To lock an indoor busway switch OFF, a padlock's 6 mm shackle passes through a hole in the handle and through this fixed piece behind it; 3,000 are needed a year. Seen from the front at OFF, the 9.5 mm hole lies 44 mm right of the handle's axis, 5 mm below it and 20 mm in front of the flat steel cover that carries the piece, in a ramp that rises outward at 40 degrees and is turned 26 degrees clockwise; beyond the ramp the handle's back is 29 mm from the cover, and the whole handle must swing past freely. Someone who pulls the locked handle with 200 N at 82 mm drives the shackle upward with 200 x 82 / 44.5 = 368 N.

The only room is the wedge under the handle's ramp, so the bracket has to fit that wedge. It is a strip of 1.5 mm steel, laser-cut and folded back over its own foot, so that a flap rises at 45 degrees, close to the ramp's 40. The shackle then goes through both nearly square. The flap's tip is 25 mm from the cover: 4 mm behind the handle's flat arm, and just over 1 mm behind the ramp's edges as they swing past.

The slot is 17 x 12 mm, much larger than the shackle, because the handle's turn makes the shackle pass askew. It lies off-centre on purpose: the locked handle pushes upward, so 12 mm of metal stays above the slot and only 4 mm below. The upper strip takes 368 / (12 x 1.5) = 20 MPa in shear.

The foot, 20 x 28 mm, lies flat for spot welds, which can't be undone from outside as screws could. Cover and bracket are the same steel and are painted together.

CAD program (build123d, mm):

```python
"""Padlock bracket. Folded back over its welded foot, so that it lies under the handle's ramp at OFF.

The origin is on the cover's face, 40.5 mm right of the handle's axis and 11 mm above it;
x runs right, y out from the cover, z down.
"""

from math import cos, radians, sin
from build123d import *

T = 1.5                                     # sheet, and its inside bend radius
BEND = 2 * T                                # outside bend radius
LOCK_Z = (-17, 11)
LOCK_SLOPE = 45
LOCK_LENGTH = 28
LOCK_FOOT = 20
SHACKLE, SHACKLE_AT = (17, 12), (15.5, -18)  # a slot behind the handle's outer hole at OFF, for a 6 mm shackle


def span(u0, u1, v0, v1, mode=Mode.ADD):
    """A rectangle between given edges."""
    with Locations(((u0 + u1) / 2, (v0 + v1) / 2)):
        Rectangle(abs(u1 - u0), abs(v1 - v0), mode=mode)


def polar(r, angle):
    return r * cos(radians(angle)), r * sin(radians(angle))


def sector(r, start, end, inner=0):
    """A slice of a disc or ring."""
    with BuildSketch() as piece:
        with BuildLine():
            CenterArc((0, 0), r, start, end - start)
            Line(polar(r, start), polar(inner, start))
            Line(polar(r, end), polar(inner, end))
            if inner:
                CenterArc((0, 0), inner, start, end - start)
        make_face()
    return piece.sketch


turn = 180 - LOCK_SLOPE
slope = Plane(Pos(0, BEND) * Rot(0, 0, LOCK_SLOPE) * Rot(-90, 0, 0))
with BuildPart() as bracket:
    with BuildSketch(), Locations((0, BEND)):
        span(0, LOCK_FOOT, -BEND, -T)
        add(sector(BEND, 270 - turn, 270, T))
    extrude(amount=LOCK_Z[1] - LOCK_Z[0])
    with BuildSketch(slope.offset(T)):
        span(0, LOCK_LENGTH, 0, LOCK_Z[0] - LOCK_Z[1])
        with Locations(SHACKLE_AT):
            SlotOverall(*SHACKLE, mode=Mode.SUBTRACT)
    extrude(amount=T)

result = bracket.part
```
